People lean on the plastic hood of a cleaning robot. Three cross members under it must pass that load to the frame; all three should be the same part, 600 a year.

- Load: 300 N at mid-span on one member.
- The hood's flat underside is 83 mm above the frame's rim. The member is attached to it.
- The rim offers a strip from 240 to 268 mm each side of the centre line. Between member and rim sits a rubber foot, 10 mm across and 3 mm high, at 252 mm.
- At the foremost place, two arms 4 mm thick lie against the hood's underside, within 135 to 215 mm each side.
- Towards its edges the hood slopes down: at 262 mm out its inside is 66 mm above the rim.
- Cables cross up to 43 mm above the rim.
- Indoors, damp.

A 300 N load in the middle of a 504 mm span bends the member with 300 x 504/4 = 38 N m. A folded channel in 2 mm aluminium, laser cut and bent, carries that without a tool.

The web is 36 mm deep in the middle, with a 20 mm flange on top that also gives the bond its area. There the stress is about 61 MPa, well under the sheet's yield. The web's lower edge is 47 mm above the rim, over the cables.

The flange stops 133 mm from the centre, short of the arms. Beyond it the web continues 6 mm below the hood, which passes under the 4 mm arms with 2 mm to spare. It is 30 mm deep there, and at the flange's end sees about 60 MPa.

The ends slope down with the hood and become legs 20 mm wide. A folded foot on each gives the rubber a flat seat. The middle of that seat lies 11 mm beside the middle of the leg's sheet, so the 150 N on each foot bends the leg with 150 x 11 = 1,650 N mm. On a section 20 x 2 mm that is about 124 MPa, the highest stress in the part; 5052-H32 sheet yields at about 190 MPa. The inner corner has a 25 mm radius where leg meets web.

The part in build123d (millimetres):

```python
"""Hood bow. z is the height above the floor, and the frame's rim lies at z = 790 (ROOF_Z); y runs across from the centre line."""

from build123d import *

SKIN = 2
HOOD_TOP = 876
HOOD_T = 3
HOOD_CREASE_Z = (852, 836)
HINGE_Y = 175
HINGE_ARM_W = (80, 30)
BOW_FLANGE = 20
BOW_DEPTH = 36
BOW_LEG_Y = 252
FOOT_T = 3
LUG_T = 4
ROOF_Z = 790


def outline(points, r=0):
    """A polygon; a third number in a point, or else r, rounds that corner."""
    with BuildSketch() as sketch:
        with BuildLine():
            Polyline([p[:2] for p in points], close=True)
        make_face()
        for p in points:
            if radius := p[2] if len(p) > 2 else r:
                fillet(sketch.vertices().sort_by_distance((p[0], p[1], 0))[0], radius)
    return sketch.sketch


def folded(points, t, r=None):
    """Section of a sheet folded along points, with its thickness to their left; r is the inside radius, or a point's third number."""
    ways = [(Vector(b[:2]) - Vector(a[:2])).normalized() for a, b in zip(points, points[1:])]
    near, far = [], []
    for p, a, b in zip(points, [ways[0], *ways], [*ways, ways[-1]]):
        q = Vector(p[:2]) + Vector(-a.Y - b.Y, a.X + b.X) * (t / (1 + a.dot(b)))
        turn, inside = a.cross(b).Z, p[2] if len(p) > 2 else r or t
        radii = (0, 0) if abs(turn) < 1e-6 else (inside + t, inside) if turn > 0 else (inside, inside + t)
        near.append((p[0], p[1], radii[0]))
        far.append((q.X, q.Y, radii[1]))
    return outline(near + far[::-1])


def about(half, middle=0):
    return middle - half, middle + half


def along_x(sketch, xs, mode=Mode.ADD):
    """Extrudes a sketch in (y, z)."""
    extrude(Plane.YZ.offset(xs[0]) * sketch, xs[1] - xs[0], dir=(1, 0, 0), mode=mode)


def along_y(sketch, ys, mode=Mode.ADD):
    """Extrudes a sketch in (x, z)."""
    extrude(Plane.XZ.offset(-ys[0]) * sketch, ys[1] - ys[0], dir=(0, 1, 0), mode=mode)


# Bonded across the hood between the hinge arms, it stands on the top frame when the hood is shut
top, foot, (inner, outer) = HOOD_TOP - HOOD_T, ROOF_Z + FOOT_T, about(BOW_FLANGE / 2, BOW_LEG_Y)
flange, shoulder = HINGE_Y - HINGE_ARM_W[0] / 2 - 2, top - LUG_T - 2
half = [(flange, top + 1), (flange, shoulder), (inner - 18, shoulder, 10), (outer, HOOD_CREASE_Z[0] - 6, 10), (outer, foot - 1), (inner, foot - 1), (inner, top - BOW_DEPTH, 25)]
with BuildPart() as part:
    along_y(folded([(BOW_FLANGE, top), (0, top), (0, foot), (BOW_FLANGE, foot)], SKIN), about(outer))
    along_x(outline([*[(-y, *rest) for y, *rest in half], *half[::-1]]), (0, BOW_FLANGE), Mode.INTERSECT)

result = part.part
```
